Two tension springs that support a patient need a fixed lower anchor, 40 a year. Positions are from the upper of two 9 mm holes in a mounting block 50 mm wide; the other hole is 32 mm below it, and the block's top edge is 12 mm above it. The springs pull straight up with 800 N each, through hooks of 5.5 mm wire centred 42 mm above the datum, one 79 mm behind it and one 39 mm ahead. A stretch sensor with two M4 threads, 16 mm apart and centred 30 mm behind the datum, mounts 31 mm above it. The hooks must swing in without tools and not wear through.

The springs sit either side of a narrow block, so the plate is a T: a foot on the block and a crossbar to the hooks. It is laser-cut from 6 mm S355, which gives the outline and all but the smallest holes together.

The rear spring has the longer lever. At the edge of the 50 mm foot the 30 mm high bar sees 800 × 54 / 900 = 48 MPa, so it hardly flexes and the springs keep their setting.

Each hook hole is 8.5 mm, which lets the 5.5 mm wire swing in. A rounded lug, 20 mm wide and 10 mm high, leaves almost 7 mm of steel above each hole for the hook to bear on.

Two 9 mm holes take the M8 screws through the block, and two 4.5 mm holes the sensor's screws. Three spare 6.6 mm holes lie along the bar. Powder coat covers all of it, since it has no threads.

The part in build123d (millimetres):

```python
"""Lower spring plate, drawn with x forward and y up. The brief's datum, the upper 9 mm hole, lies at x = 0, y = 844."""

from build123d import *

UP, DOWN, FORE, AFT, LEFT, RIGHT = (Vector(*v) for v in ((0, 0, 1), (0, 0, -1), (1, 0, 0), (-1, 0, 0), (0, 1, 0), (0, -1, 0)))
BOTH = (-1, 1)
CLEAR = {3: 3.4, 4: 4.5, 5: 5.5, 6: 6.6, 8: 9, 10: 10.5, 12: 13}
drum_x = -145
drum_pitch_d = 60
rope_rear = drum_x + drum_pitch_d / 2
rope_front = 75
unit_x = (rope_rear + rope_front) / 2
plate_t = 6
plate_half = 88
plate_under = 1288
spring_pitch, hook_hole, hook_lug = 118, 8.5, 10  # between the hooks; the hole's diameter; a lug's height and half its width
spring_xs = [unit_x + a * spring_pitch / 2 for a in BOTH]
anchor_top, anchor_knee, anchor_under, anchor_width, anchor_screws = 886, 856, 800, 50, (812, 844)
lower_spares = [(x, 872) for x in (-8, 22, 55)]
stretch_x = -30
stretch_screws = (-8, 8)
stretch_screw_z = 875
main_spring = dict(wire=5.5, outer=44, active_coils=59, free_length=385, initial_tension=0, ends="hooks", fitted_length=plate_under - anchor_top)  # 2.8 N/mm each


def rods(d, points, way, length, mode=Mode.ADD):
    with Locations(*[Plane(origin=p, z_dir=way) for p in points]):
        Cylinder(d / 2, length, align=(Align.CENTER, Align.CENTER, Align.MIN), mode=mode)


def holes(d, points, way, depth):
    rods(d, points, way, depth, Mode.SUBTRACT)


def outline(corners, plane=Plane.XY):
    """A sketch through (a, b) corners; (a, b, r) is a rounded one."""
    with BuildSketch(plane) as sketch:
        with BuildLine():
            Polyline(*[c[:2] for c in corners], close=True)
        make_face()
        for a, b, r in (c for c in corners if len(c) == 3):
            fillet(sketch.vertices().sort_by_distance((a, b, 0))[0], r)
    return sketch.sketch


def flat_plate(corners, t, openings=()):
    """A cut plate about z = 0, with holes (d, points)."""
    with BuildPart() as part:
        extrude(outline(corners), t / 2, dir=UP, both=True)
        for d, points in openings:
            holes(d, [(a, b, -t) for a, b in points], UP, 2 * t)
    return part.part


def hook_edge(z, way):
    """The corners of a plate's edge at height z, with a lug toward each spring."""
    return [c for x in spring_xs for c in ((x - hook_lug, z), (x - hook_lug, z + way * hook_lug, 5), (x + hook_lug, z + way * hook_lug, 5), (x + hook_lug, z))]


hook_sink = (hook_hole - main_spring["wire"]) / 2 - 0.4

rear, front, w = unit_x - plate_half + 6, unit_x + plate_half, anchor_width / 2
corners = [(rear, anchor_top, 6), *hook_edge(anchor_top, 1), (front, anchor_top, 12), (front, anchor_knee, 12), (w, anchor_knee, 4), (w, anchor_under, 4),
           (-w, anchor_under, 4), (-w, anchor_knee, 4), (rear, anchor_knee, 6)]

result = flat_plate(corners, plate_t, [(hook_hole, [(x, anchor_top - hook_sink) for x in spring_xs]), (CLEAR[8], [(0, z) for z in anchor_screws]),
                                     (CLEAR[4], [(stretch_x + x, stretch_screw_z) for x in stretch_screws]), (CLEAR[6], lower_spares)])
```
